Between a robot's wrist and its vacuum gripper goes a spacer. Heights are from the wrist face downward, angles round the common axis.

- Wrist face at 0: ISO 9409-1-50-4-M6, with a 31.5 mm pilot bore, four M6 threads on a 50 mm circle at 0°, 90°, 180° and 270°, and a 6 mm hole at 45° for a pin that is pressed into the spacer.
- Gripper plate, top face at 112 mm: a round recess of 32 mm, 3.5 mm deep. Four M6 screws come up through the plate on a 50 mm circle at 35°, 145°, 215° and 325°; at 62° the plate has a 6 mm hole for the spacer's second pin.
- The wrist screws must be tightened with the spacer in place, from below, before the gripper goes on.
- A 6 mm air tube and two 2.4 mm leads come down the middle and must leave sideways above the plate.
- Loads: 400 N down, and 80 N m of bending when gripper and carton are held out level.
- 200 a year.

Two bolted faces 112 mm apart, with cables between them, make a spool. It is turned from 6061-T6 bar, which is light at the end of a long arm, and then drilled and slotted.

The upper flange is 63 mm across and 10 mm thick, with a 4 mm long pilot. The lower one is 66 x 12 mm and holds the gripper's four M6 threads. In line with the wrist screws it also has four 11 mm holes, through which a 10 mm screw head and its key pass. Its pilot is 3 mm long, half a millimetre less than the recess, so the flange bears and not the pilot.

The neck is 32 mm with a 12 mm bore, and 2 mm fillets at both flanges. Tube and leads leave by a 26 x 7.5 mm slot on one side, centred 38 mm above the plate. Even if the full 80 N m reached the slotted section, with about 2,300 mm³ left, it would see 35 MPa.

The model, in build123d:

```python
"""The spacer. z = 0 is the wrist face and z points up, so the brief's heights are negative here."""

import math
from build123d import *

PILOT = 3
LEAD = 0.5
FIT = 0.04
DOWEL_PRESS = 0.02  # the hole that holds a dowel is reamed this much under
ISO_PCD, ISO_PILOT, ISO_D = 50, 31.5, 63  # ISO 9409-1-50-4-M6
ISO_ANGLES, ISO_DOWEL = (0, 90, 180, 270), 45
STEM_L, STEM_D, STEM_FLANGE, STEM_BORE, STEM_R = 112, 32, 10, 12, 2
STEM_FOOT_D, STEM_FOOT, STEM_ANGLES, STEM_DOWEL, STEM_ACCESS = 66, 12, (35, 145, 215, 325), 62, 11
STEM_SLOT, STEM_SLOT_W, STEM_SLOT_Z = 26, 7.5, 38  # the air tube and the two leads leave here
CLEAR = {2.5: 2.9, 3: 3.4, 4: 4.5, 5: 5.5, 6: 6.6, 8: 9, 10: 11, 12: 13.5}
DOWN = (Align.CENTER, Align.CENTER, Align.MAX)
CUT = Mode.SUBTRACT


def polar(r, angle):
    return r * math.cos(math.radians(angle)), r * math.sin(math.radians(angle))


def facing(origin, z_dir, x_dir=None):
    return Location(Plane(origin, x_dir=x_dir, z_dir=z_dir))


def circle_of(d, angles, z, way=1):
    """Places on a bolt circle at the level z, looking along way * z."""
    return [facing((*polar(d / 2, a), z), (0, 0, way)) for a in angles]


def chamfered(corners):
    """A corner is (u, v), (u, v, chamfer) or (u, v, 0, radius of the arc that leads to it). Gives (u, v, radius)."""
    points = []
    for k, (u, v, *more) in enumerate(corners):
        if more and more[0]:
            for a, b, *_ in (corners[k - 1], corners[(k + 1) % len(corners)]):
                share = more[0] / math.hypot(a - u, b - v)
                points.append((u + (a - u) * share, v + (b - v) * share, 0))
        else:
            points.append((u, v, more[1] if len(more) > 1 else 0))
    return points


def outline(corners, plane=Plane.XZ):
    """A closed sketch through the corners; in XZ it is the half section of a turned piece."""
    points = chamfered(corners)
    with BuildSketch(plane) as sketch:
        with BuildLine():
            for a, b in zip(points[-1:] + points, points):
                RadiusArc(a[:2], b[:2], b[2]) if b[2] else Line(a[:2], b[:2])
        make_face()
    return sketch.sketch


def holes(places, d, depth):
    with Locations(*places):
        Cylinder(d / 2, depth, align=DOWN, mode=CUT)


def iso_screws(z, way=-1):
    return circle_of(ISO_PCD, ISO_ANGLES, z, way)


def iso_dowel(z, way=1):
    return circle_of(ISO_PCD, [ISO_DOWEL], z, way)


def stem_profile():
    pilot, r, foot = (ISO_PILOT - FIT) / 2, STEM_D / 2, STEM_FOOT - STEM_L
    return [(STEM_BORE / 2, 4), (pilot, 4, LEAD), (pilot, 0), (ISO_D / 2, 0, LEAD), (ISO_D / 2, -STEM_FLANGE), (r + STEM_R, -STEM_FLANGE), (r, -STEM_FLANGE - STEM_R, 0, -STEM_R),
            (r, foot + STEM_R), (r + STEM_R, foot, 0, -STEM_R), (STEM_FOOT_D / 2, foot), (STEM_FOOT_D / 2, -STEM_L, LEAD), (r - FIT / 2, -STEM_L),
            (r - FIT / 2, -STEM_L - PILOT, LEAD), (STEM_BORE / 2, -STEM_L - PILOT)]


def stem_screws(z, way=1):
    return circle_of(ISO_PCD, STEM_ANGLES, z, way)


def stem_dowel(z, way=1):
    return circle_of(ISO_PCD, [STEM_DOWEL], z, way)


with BuildPart() as stem:
    revolve(outline(stem_profile()), Axis.Z)
    holes(iso_screws(-STEM_FLANGE), CLEAR[6], STEM_FLANGE)
    holes(iso_dowel(0), 6 - DOWEL_PRESS, STEM_FLANGE)
    holes(iso_screws(-STEM_L), STEM_ACCESS, STEM_FOOT)
    holes(stem_screws(-STEM_L, -1), 6, STEM_FOOT)
    holes(stem_dowel(-STEM_L, -1), 6 - DOWEL_PRESS, STEM_FOOT)
    with BuildSketch(Plane.XZ):
        with Locations((0, STEM_SLOT_Z - STEM_L)):
            SlotOverall(STEM_SLOT, STEM_SLOT_W, rotation=90)
    extrude(amount=-STEM_D, mode=CUT)

result = stem.part
```
